A drain pipe runs out sideways below a horizontal air tank. If someone kicks its end, the pipe would turn in its thread at the tank's middle. This part holds it still.

Distances across count from the upright plane through the tank's axis, heights from the floor.

- Tank: 762 mm outside diameter, axis 457 mm up. The part is welded to its underside, centred 260 mm across.
- Pipe: 21.3 mm diameter, level and square to the tank's axis, 42 mm up. Its height may be 3 mm off either way.
- An M6 U-bolt, its legs 28 mm apart one above the other, clamps the pipe against the part with flange nuts of 14.2 mm.
- Load: 286 N on the pipe here, along the tank.
- A valve begins 301 mm across. The part must stay off the floor.
- 600 a year, in a damp hall, painted with the tank.

The kick bends this part about its weld, so thickness counts most. I make it a flat hanger of mild steel S235, 50 mm wide and 6 mm thick, laser cut with no bends.

On its centre line the pipe hangs 137 mm below the shell. The stress is 286 × 137 / (50 × 6² / 6) = 131 MPa, against a yield of 235 MPa. In 4 mm plate it would be about 294 MPa and the bracket would stay bent.

The upper edge is cut to the tank's 381 mm radius, so it meets the shell without a gap to fill. At 50 mm wide it ends 285 mm across, 16 mm short of the valve.

Two upright slots, 13 × 7 mm and 28 mm apart, take the U-bolt. They let it move 3.5 mm up or down to follow the pipe. The tail ends 28 mm below the pipe's axis, 14 mm above the floor.

The model, in FreeCAD:

```python
"""Drain bracket. X points up and Y across, away from the tank's middle.

The origin is level with the pipe's axis, 260 mm across, in the face that the pipe lies against.
The pipe's inner end is held by an elbow, screwed into the drain boss at the tank's lowest point.
"""

import FreeCAD as App
import Part
from FreeCAD import Vector

DIAMETER = 762
WALL = 6  # shell and heads
FLOOR_GAP = 76  # room to screw the drain on and off
R_OUT = DIAMETER / 2
AXIS_HEIGHT = FLOOR_GAP + R_OUT
BOSS_HEIGHT = 24 - WALL  # the drain ends flush inside
HANGER_X, HANGER_WIDTH, HANGER_WALL, HANGER_TAIL, HANGER_CORNER = 260, 50, 6, 28, 6  # the tail reaches below the pipe's axis
HANGER_SLOT = (13, 7)  # takes up the height at which the elbow comes tight
U_PITCH = 28
ELBOW_DROP = 16
PIPE_HEIGHT = FLOOR_GAP - BOSS_HEIGHT - ELBOW_DROP
HANGER_ARC = (AXIS_HEIGHT - PIPE_HEIGHT, -HANGER_X)  # the tank's axis, seen from the drain bracket


def slot(x, length, width):
    r = width / 2
    a = length / 2 - r
    wire = Part.Wire([
        Part.LineSegment(Vector(x - a, -r, 0), Vector(x + a, -r, 0)).toShape(),
        Part.Arc(Vector(x + a, -r, 0), Vector(x + a + r, 0, 0), Vector(x + a, r, 0)).toShape(),
        Part.LineSegment(Vector(x + a, r, 0), Vector(x - a, r, 0)).toShape(),
        Part.Arc(Vector(x - a, r, 0), Vector(x - a - r, 0, 0), Vector(x - a, -r, 0)).toShape(),
    ])
    return Part.Face(wire).extrude(Vector(0, 0, HANGER_WALL))


bracket = Part.makeBox(R_OUT, HANGER_WIDTH, HANGER_WALL, Vector(-HANGER_TAIL, -HANGER_WIDTH / 2, 0))
corners = [e for e in bracket.Edges if e.BoundBox.ZLength > HANGER_WALL / 2]
bracket = bracket.makeFillet(HANGER_CORNER, corners)
bracket = bracket.cut(Part.makeCylinder(R_OUT, HANGER_WALL, Vector(*HANGER_ARC, 0)))
for x in (-U_PITCH / 2, U_PITCH / 2):
    bracket = bracket.cut(slot(x, *HANGER_SLOT))

result = bracket
Part.show(result)
```
